A hook locks each unfolded arm of the drone by pulling on a stud on the arm's knuckle. Design that stud.

The knuckle's flat face is the datum. It has an M6 thread, 11.5 mm deep. The hook is an 8 mm plate that passes from 12 to 20 mm above the face, and its pocket suits a 10 mm round. Beside the stud a fork cheek rises to 10 mm above the face, with its edge 12.5 mm from the stud's axis.

The hook pulls sideways with up to 940 N. Machining errors add up to some tenths of a millimetre between hook and stud, and a fitter must be able to take that out at assembly, without shims. The hook slides on and off daily, in grit and spray residue. Allow for making 1,800 studs a year, six for each of 300 drones.

To take up the errors, the stud is an eccentric. Its 6.2 mm screw hole lies 0.5 mm off centre, so half a turn shifts the hook's seat by 1 mm. A 3 mm cross hole in the collar takes a rod to turn it, and the M6 screw then clamps it.

The hook pulls 16 mm above the face and tries to tip the stud. A 14 mm collar widens the foot: 940 N x 16 mm / 6.5 mm puts about 2.3 kN into the screw. The collar is 11 mm high, which leaves 1 mm below the hook, and it clears the cheek by 5.5 mm.

Above it the stud is 10 mm across to fit the pocket, with a small cone at the step. It is 20.5 mm long, so it covers the hook's full thickness. It is turned from 420 stainless and hardened, because the hook rubs it in grit every day.

The part in CadQuery (millimetres):

```python
"""Latch stud. An eccentric: turned by its cross hole and clamped by its screw, it sets the latch free of play"""

import cadquery as cq

STUD_THROW = 0.5
STUD_D = 10
STUD_BORE = 6.2
STUD_COLLAR_D = 14
STUD_COLLAR = 11
STUD_LENGTH = 20.5

STUD_PROFILE = [(STUD_D / 2, STUD_LENGTH), (STUD_D / 2, STUD_COLLAR + 0.8), (STUD_D / 2 + 0.8, STUD_COLLAR), (STUD_COLLAR_D / 2, STUD_COLLAR), (STUD_COLLAR_D / 2, 0)]

bore = cq.Workplane("XY").center(0, -STUD_THROW).circle(STUD_BORE / 2).extrude(STUD_LENGTH)
cross_hole = cq.Workplane("YZ", origin=(0, 0, STUD_COLLAR / 2)).circle(3 / 2).extrude(STUD_COLLAR_D, both=True)

result = (
    cq.Workplane("XZ")
    .polyline([(0, 0), (0, STUD_LENGTH), *STUD_PROFILE])
    .close()
    .revolve(360, (0, 0), (0, 1))
    .cut(bore)
    .cut(cross_hole)
)
```
